A pan of burning charcoal hangs at each end on a wire loop, and the cook sets its height by resting one of the loop's three rungs on this piece. Sizes are from the inner face of the bowl's end wall, to which the piece is fixed, and from the underside of the resting rung. The rungs are 4 mm wire, 25 mm apart, centred 17.5 mm from the wall. The loop's upright legs are 100 mm apart inside and can wander 2 mm sideways. The wall's top edge is folded in by 14.5 mm, its underside 3.5 mm above the datum, and stops the loop from moving toward the wall. The resting rung must not slip off inward, and rungs coming up from below mustn't catch. It holds about 25 N beside the fire. Make 40,000 a year, two per grill.

A channel of 2 mm DC01 gives a flat back to spot weld to the wall and two flanges, each ending in a hook. Two hooks 88 mm apart over their outsides keep the rung level and leave 6 mm to each leg, or 4 mm after the loop's sideways play.

The rung lies on the flanges' top edges. A lip 5 mm high, with its face 19.8 mm from the wall, leaves 0.3 mm beside the wire and stops it sliding inward. The folded wall edge stops it the other way, so no second lip is needed.

Lower down the flanges are only 14.5 mm deep, which clears the hanging rungs by 1 mm. From 13 to 3 mm below the seat they slope out to the hook, so a rising rung slides past instead of catching.

The back ends at seat height, under the folded edge. A progressive die makes the piece; it is tumbled, welded in and painted with the bowl.

CAD program (CadQuery, mm):

```python
"""Ladder."""

import cadquery as cq

STOUT = 1.5
PLATE = 2
BOWL_X = 370
BOWL_LAP = 16
LIFT_D = 4
LIFT_X = 351
LIFT_Y = 52
WIRE_ROOM = LIFT_D / 2 + 0.3
LADDER_Y, LADDER_LIP, LADDER_L, LADDER_RAMP = LIFT_Y - 9, 5, 42, (3, 13)  # the hooks stand between the legs of a loop, 6 clear of each
BEND = 1.5 * PLATE  # radius of the sheet's middle line


# Channel on the bowl's end with a hook for the rungs in each flange; a rising rung slides past its ramp; the hooks' floor is z = 0
back, lip = BOWL_LAP - STOUT, BOWL_X - STOUT - LIFT_X + WIRE_ROOM
tip = lip + PLATE

inside = (
    cq.Workplane("XY", origin=(PLATE, 0, -LADDER_L))
    .box(tip, 2 * LADDER_Y - PLATE, LADDER_L + LADDER_LIP, centered=(False, True, False))
    .edges("|Z and <X")
    .fillet(BEND - PLATE / 2)
)

ladder = (
    cq.Workplane("XZ")
    .polyline([
        (0, -LADDER_L),
        (back, -LADDER_L),
        (back, -LADDER_RAMP[1]),
        (tip, -LADDER_RAMP[0]),
        (tip, LADDER_LIP),
        (lip, LADDER_LIP),
        (lip, 0),
        (0, 0),
    ])
    .close()
    .extrude(LADDER_Y + PLATE / 2, both=True)
    .edges("|Z and <X")
    .fillet(BEND + PLATE / 2)
    .cut(inside)
)

result = ladder
```
